Customers bolt their robot arm to this rotating face of a servo, using M3 screws, four on each of the 20, 30 and 40 mm pitch circles; it passes 11.8 N m to the shaft, sometimes as 590 N at one outermost hole. Along the axis, from the servo's mounting plane, the shaft offers a 10 mm bearing's inner ring, about 15 mm across, at z = 28, a 7.6 mm neck with a 1.5 mm O-ring from z = 28.2, a spline of 22 teeth, module 0.4, from z = 33.2 to 39.2, and an M4 thread in its end. The fixed case surrounds it with a 16 mm seal bore from z = 28 to 31.3, flaring to its end at z = 32, and a front at z = 29, and a second O-ring, 13 × 1.5, must run in that bore; the face may reach z = 50 and 55 mm across, and 3,000 are made a year.

Threads that customers use again and again, in a plate only 4 mm thick, call for a strong aluminium: 7075-T6, turned from bar. At 46 mm across, the disc leaves 1.5 mm outside the M3 holes on the largest circle.

The hub is 15.8 mm in the 16 mm bore. Its groove is 13.5 mm across, so the O-ring has 1.25 mm of room and is squeezed by 17%. A 10 mm mouth squeezes the other ring on the shaft's neck and shuts the path past the screw.

The spline engages for 5.5 mm. At its 4.4 mm pitch radius, 11.8 N m makes 2,680 N, or about 26 MPa if all 22 teeth share it. The broach runs out into a groove, where its chips break off.

The hub's 12.6 mm nose bears on the inner ring only. The shaft ends 1.5 mm short of the bore's floor, so the countersunk M4 screw clamps the disc against the bearing, not the shaft's end.

CAD program (build123d, mm):

```python
"""Output disc."""

import math
from build123d import *

def polar(centre, length, angle):
    """The point at that length and angle from centre."""
    return centre[0] + length * math.cos(math.radians(angle)), centre[1] + length * math.sin(math.radians(angle))


UP, DOWN = (Align.CENTER, Align.CENTER, Align.MIN), (Align.CENTER, Align.CENTER, Align.MAX)
LEAD_IN = 0.3  # chamfer at the mouths of seats and holes
M3 = (3, 0.5)
PRESSURE_ANGLE = 20
BACKLASH = 0.03  # taken off each tooth
SHIM_T, END_PLAY = 0.3, 0.15
FIRST_Z = -1.8
FIRST_L = 7.8
THIRD_Z = FIRST_Z + FIRST_L + END_PLAY + SHIM_T
THIRD_L = 13.1
THIRD_TOP = THIRD_Z + THIRD_L
BOSS_Z = THIRD_TOP + SHIM_T + END_PLAY  # back of the bearing that the hub bears on
SPLINE_PLAY = 0.02
FRONT_BEARING_W = 8
FRONT_BEARING_Z = BOSS_Z
HUB_Z = FRONT_BEARING_Z + FRONT_BEARING_W
SPLINE_MODULE = 0.4
SPLINE_TEETH = 22
FLANGE_L = 100
SEAL_BORE = 16
DISC_D, DISC_T, DISC_FACE, DISC_CHAMFER = 46, 4, 43.5, 0.5
DISC_RADII, DISC_ROWS, DISC_THREAD, DISC_THREAD_SINK = (10, 15, 20), 4, M3, 3.2
DISC_BACK = DISC_FACE - DISC_T
CENTRE_HOLE, CENTRE_SINK = 4.5, 8.6
HUB_D = SEAL_BORE - 0.2
HUB_NOSE_D, HUB_NOSE_L = 12.6, 0.6  # bears on the inner ring only
HUB_MOUTH_D, HUB_MOUTH_L = 10, 3
DISC_PILOT, PILOT_FLOOR = 7.9, 40.7  # bore before broaching
CHIP_ROOM_D, CHIP_ROOM_W = 10.6, 2  # the broach runs out into this groove, and its chips break off there
SEAL_Z = 30.3
SEAL_GROOVE_D = 13.5
SEAL_GROOVE_W = 2


def tip_d(module, teeth, shift):
    return module * (teeth + 2 + 2 * shift)


def root_d(module, teeth, shift):
    return module * (teeth - 2.5 + 2 * shift)


SPLINE = (SPLINE_MODULE, SPLINE_TEETH, 0)


def toothed(module, teeth, shift, thinner=BACKLASH, tip=None, root=None):
    """Involute teeth, the first on +X; tip and root are diameters."""
    alpha = math.radians(PRESSURE_ANGLE)
    base = module * teeth / 2 * math.cos(alpha)
    outer, inner = (tip or tip_d(module, teeth, shift)) / 2, (root or root_d(module, teeth, shift)) / 2
    at_pitch = (math.pi / 2 + 2 * shift * math.tan(alpha) - thinner / module) / teeth
    start = max(base, inner)

    def half(radius):
        roll = math.acos(min(base / radius, 1))
        return math.degrees(at_pitch + math.tan(alpha) - alpha - math.tan(roll) + roll)

    def spot(radius, middle, side):
        return polar((0, 0), radius, middle + side * half(radius))

    edges, step = [], 360 / teeth
    for middle in (k * step for k in range(teeth)):
        for side in (-1, 1):
            edges.append(Edge.make_three_point_arc(*(spot(r, middle, side) for r in (start, (start + outer) / 2, outer))))
            if start > inner:
                edges.append(Edge.make_line(spot(inner, middle, side), spot(start, middle, side)))
        edges.append(Edge.make_three_point_arc(*(spot(outer, middle, side) for side in (-1, 0, 1))))
        edges.append(Edge.make_three_point_arc(spot(inner, middle, 1), polar((0, 0), inner, middle + step / 2), spot(inner, middle + step, -1)))
    face = Face(Wire.combine(edges)[0])
    return face if face.normal_at().Z > 0 else -face


def turned(*outline):
    """A solid of revolution about Z through points (diameter, z)."""
    with BuildPart() as solid:
        with BuildSketch(Plane.XZ):
            corners = [(d / 2, z) for d, z in outline]
            area = sum(a[0] * b[1] - b[0] * a[1] for a, b in zip(corners, corners[1:] + corners[:1]))
            Polygon(*(corners if area > 0 else corners[::-1]), align=None)
        revolve(axis=Axis.Z)
    return solid.part


def disc_socket():
    return toothed(*SPLINE, thinner=BACKLASH - SPLINE_PLAY, tip=tip_d(*SPLINE) + 0.05, root=DISC_PILOT)


def hub_outlines():
    """The disc's hub from its end, outside and inside, as (diameter, z)."""
    nose, mouth = HUB_Z + HUB_NOSE_L, HUB_Z + HUB_MOUTH_L
    outside = [(HUB_NOSE_D - LEAD_IN, HUB_Z), (HUB_NOSE_D, HUB_Z + LEAD_IN / 2), (HUB_NOSE_D, nose), (HUB_D - 2 * LEAD_IN, nose), (HUB_D, nose + LEAD_IN),
               (HUB_D, DISC_BACK), (DISC_D - 2 * LEAD_IN, DISC_BACK), (DISC_D, DISC_BACK + LEAD_IN)]
    inside = [(HUB_MOUTH_D + 2 * LEAD_IN, HUB_Z), (HUB_MOUTH_D, HUB_Z + LEAD_IN), (HUB_MOUTH_D, mouth - 1), (DISC_PILOT, mouth)]
    return outside, inside


def make_ring(bore, outside, width):
    with BuildPart() as ring:
        Cylinder(outside / 2, width, align=UP)
        Cylinder(bore / 2, width, align=UP, mode=Mode.SUBTRACT)
    return ring.part


STANCE = Location((0, 0, FLANGE_L / 2), (90, 0, 0))


def spot(x, y, z):
    return (STANCE * Pos(x, y, z)).position


outside, inside = hub_outlines()
with BuildPart() as disc:
    add(turned(*outside, (DISC_D, DISC_FACE), (0, DISC_FACE), (0, PILOT_FLOOR), (DISC_PILOT, PILOT_FLOOR), *inside[::-1]))
    chamfer(disc.faces().sort_by(Axis.Z)[-1].edges(), DISC_CHAMFER)
    with Locations((0, 0, SEAL_Z - SEAL_GROOVE_W / 2)):
        add(make_ring(SEAL_GROOVE_D, SEAL_BORE, SEAL_GROOVE_W), mode=Mode.SUBTRACT)
    with Locations((0, 0, PILOT_FLOOR)):
        Cylinder(CHIP_ROOM_D / 2, CHIP_ROOM_W, align=DOWN, mode=Mode.SUBTRACT)
    with BuildSketch(Plane.XY.offset(HUB_Z)):
        add(disc_socket())
    extrude(amount=PILOT_FLOOR - CHIP_ROOM_W - HUB_Z, mode=Mode.SUBTRACT)
    with Locations((0, 0, DISC_FACE)):
        CounterSinkHole(CENTRE_HOLE / 2, CENTRE_SINK / 2, DISC_T, counter_sink_angle=90)
        for radius in DISC_RADII:
            with PolarLocations(radius, DISC_ROWS):
                CounterSinkHole(DISC_THREAD[0] / 2, DISC_THREAD_SINK / 2, DISC_T, counter_sink_angle=90)

result = disc.part
```
